The upper ends of a toy broom's and a toy mop's sticks are cut PVC tube, and children hold them there. Each needs closing with a piece that feels smooth and can't be pulled off with 90 N. From the tip, the stick tapers from 12.1 mm outward by 0.6 degrees a side as far as 9 mm, then widens to its full 13 mm at 10 mm. A lead-in over the first 1.6 mm narrows the tip itself to 11.1 mm. A groove, 3 mm wide and 0.55 mm deep, runs round it from 3.7 mm. The bore is a hexagon, 8 mm across flats. The sticks are stood on this end in a wet bucket. With two to a set, 200,000 are used a year.

A cap over the outside covers the cut edge, except behind two small windows; a stopper in the bore would leave it bare. It is moulded in polypropylene, 15.5 to 15.9 mm across, with a 2.2 mm end and a rounded edge for the palm.

Its skirt reaches 10 mm down the stick and matches the taper with a slight press fit. Two catches inside, each 6 mm wide, start 4.2 mm above the floor and snap into the groove 0.5 mm before the stick bottoms. They are only 0.3 mm high because the skirt is a closed ring and has to stretch over the tip. Their backs are square, so a pull doesn't ride them out; I estimate 110 N for the pair, to be tested.

The windows, in the cap's end, let the mould's steel form the catches. That avoids slides and keeps a many-cavity mould simple. The cap goes on with a press.

The model, in FreeCAD:

```python
"""Plug."""

import FreeCAD as App
import Part
from FreeCAD import Vector
from math import radians, tan

WALL = 2
CORE_DRAFT = 0.6
FERRULE_L = 34
STICK_D = 13
BROOM_DEPTH = FERRULE_L - WALL
PLUG_DEPTH = 10
TIP_D = 12.1
TIP_FIT = 0.09
RUN_OUT = 1
CATCH_Z = 4.2
CATCH_L = 2.3
TWIN_CATCH_W, TWIN_CATCH_H = 6, 0.3  # two in the plug, low enough for its closed wall to stretch over the stick's tip
PLUG_D, PLUG_H, PLUG_ROUND, PLUG_LIP = 15.5, 2.2, 3, 1.5


def rise(length, angle):
    return length * tan(radians(angle))


def profile(corners, y=0):
    """A face with (x, z) corners, square to Y."""
    points = [Vector(x, y, z) for x, z in corners]
    return Part.Face(Part.makePolygon(points + points[:1]))


def turned(*corners):
    """A polygon of (radius, z) corners, revolved about Z."""
    return profile(corners).revolve(Vector(0, 0, 0), Vector(0, 0, 1), 360)


def tip_r(z):
    """The radius of a stick's tapered end, so far from its tip."""
    return TIP_D / 2 + rise(z, CORE_DRAFT)


def seat_wall(z, inward=0):
    return (tip_r(z) - TIP_FIT / 2 - inward, z)


def stick_seat(depth):
    """The room for a stick's end, along Z from the floor."""
    return turned((0, 0), seat_wall(0), seat_wall(depth - RUN_OUT - 0.2), (STICK_D / 2 + 0.1, depth), (0, depth))


def socket_catch(width, height):
    """It lies in a stick's groove, on the side of -y, with a long ramp toward the mouth."""
    end, ramp = CATCH_Z + CATCH_L, 3 * height
    ring = turned(seat_wall(CATCH_Z, -height), seat_wall(CATCH_Z, height), seat_wall(end - ramp, height), seat_wall(end + ramp, -height))
    side = Part.makeBox(width, STICK_D, BROOM_DEPTH, Vector(-width / 2, -STICK_D, 0))
    return ring.common(side)


def floor_windows():
    # Two openings in a socket's floor for the steel that forms its twin catches
    depth = CATCH_Z + 2 * WALL
    inner, outer, lean = seat_wall(CATCH_Z, TWIN_CATCH_H + 0.6)[0], seat_wall(CATCH_Z, -0.05)[0], rise(depth, CORE_DRAFT)
    top = (TWIN_CATCH_W + 0.4) / 2
    bottom = top + lean
    steel = profile(
        [(-top, CATCH_Z), (-bottom, -2 * WALL), (bottom, -2 * WALL), (top, CATCH_Z)], -STICK_D
    ).extrude(Vector(0, 2 * STICK_D, 0))
    ring = turned((inner, CATCH_Z), (inner - lean, -2 * WALL), (outer + lean, -2 * WALL), (outer, CATCH_Z))
    return steel.common(ring)


# It closes the stick's free end, and its skirt snaps into the groove
catch = socket_catch(TWIN_CATCH_W, TWIN_CATCH_H)
plug = turned((0, -PLUG_H), (PLUG_D / 2, -PLUG_H), (PLUG_D / 2 + 0.2, PLUG_DEPTH - PLUG_LIP),
              (PLUG_D / 2 - 0.5, PLUG_DEPTH), (0, PLUG_DEPTH))
end_face = min(plug.Faces, key=lambda face: face.CenterOfMass.z)
plug = plug.makeFillet(PLUG_ROUND, end_face.Edges)
plug = plug.cut(stick_seat(PLUG_DEPTH))
plug = plug.fuse(catch).fuse(catch.rotated(Vector(0, 0, 0), Vector(0, 0, 1), 180))
plug = plug.cut(floor_windows()).removeSplitter()

result = plug
Part.show(result)
```
